- A runner under each side of an underwater vehicle. It takes the landing on a steel deck and protects the painted frame.
- Mates with the flat underside of an aluminium tube, 60 mm wide, 60 mm high and 2,240 long, drilled through for M8 at 0, ±440 and ±880 mm from its middle.
- Load: 34 kN on each runner (3,500 kg at 2 g on two).
- The vehicle is also dragged lengthwise over deck edges and weld beads.
- Sun, salt water and cold; it should be replaceable with hand tools.
- 12 a year.

A runner like this is worn out, not broken. HDPE slides on steel, doesn't scratch the paint and doesn't corrode. Over a sole of 2,077 × 60 mm, less its five pockets, 34 kN is only 0.28 MPa.

It is sawn from strip 35 mm thick and as wide as the tube, 2,160 mm long. Both ends are cut back by 42 mm toward the sole, so the runner climbs over an edge instead of catching on it. It ends 40 mm short of the tube at each end.

Five M8x90 cap screws pass up through runner and tube, so two hand tools change it. Each head bears on a washer 24 mm across and 2 mm thick, in a flat-bottomed pocket 20 mm deep, 26 mm wide and 40 mm long, cut from below. That leaves 10 mm to wear away below the heads, and 15 mm of HDPE above the washers. Countersunk heads level with the sole would have no wear allowance: they would grind on the deck from the first landings, and a worn socket no longer takes the key.

Countersunk seats would also hold the strip fast where it must move. HDPE grows by about 0.15 mm per metre and degree, aluminium by 0.023. At 40 °C above or below the temperature of fitting, that is 4.5 mm at the outermost screws, and the tube's 9 mm holes give only 0.5 mm.

So only the middle hole is round. The other four are slots, 9 mm wide and 21 mm long, along the runner, which give an 8 mm screw 6.5 mm each way. Their lock nuts are only nipped up, so that the strip can slide.

The part in FreeCAD (millimetres):

```python
"""Skid."""

from math import radians, tan

import FreeCAD as App
import Part
from FreeCAD import Vector

TUBE = 60
SKID_H, SKID_L, SKID_RAKE = 35, 2160, 50
SKID_TOE = SKID_H * tan(radians(SKID_RAKE))
SKID_BOLTS = [440 * k for k in range(-2, 3)]
SKID_POCKET, SKID_POCKET_H = (40, 26), 20  # for a cap screw on a washer, with 10 mm to wear away below its head
SKID_SLOT = 21  # lets the runner grow and shrink along the tube


def clear(d):
    return {3: 3.4, 5: 5.5, 8: 9, 10: 11, 12: 13.5, 16: 17.5}[d]


def slot(x, length, width, height):
    """An upright slot along X, centred on x, with its foot at z = 0."""
    r = width / 2
    a, b = x - length / 2 + r, x + length / 2 - r
    edges = [
        Part.LineSegment(Vector(a, -r, 0), Vector(b, -r, 0)).toShape(),
        Part.Arc(Vector(b, -r, 0), Vector(b + r, 0, 0), Vector(b, r, 0)).toShape(),
        Part.LineSegment(Vector(b, r, 0), Vector(a, r, 0)).toShape(),
        Part.Arc(Vector(a, r, 0), Vector(a - r, 0, 0), Vector(a, -r, 0)).toShape(),
    ]
    return Part.Face(Part.Wire(edges)).extrude(Vector(0, 0, height))


corners = [(SKID_TOE - SKID_L / 2, 0), (SKID_L / 2 - SKID_TOE, 0), (SKID_L / 2, SKID_H), (-SKID_L / 2, SKID_H)]
side = Part.makePolygon([Vector(x, -TUBE / 2, z) for x, z in corners + corners[:1]])
skid = Part.Face(side).extrude(Vector(0, TUBE, 0))
skid = skid.cut([slot(x, *SKID_POCKET, SKID_POCKET_H) for x in SKID_BOLTS])
skid = skid.cut([slot(x, SKID_SLOT, clear(8), SKID_H) for x in SKID_BOLTS if x])
skid = skid.cut(Part.makeCylinder(clear(8) / 2, SKID_H))  # the middle screw keeps the runner in its place

result = skid
Part.show(result)
```
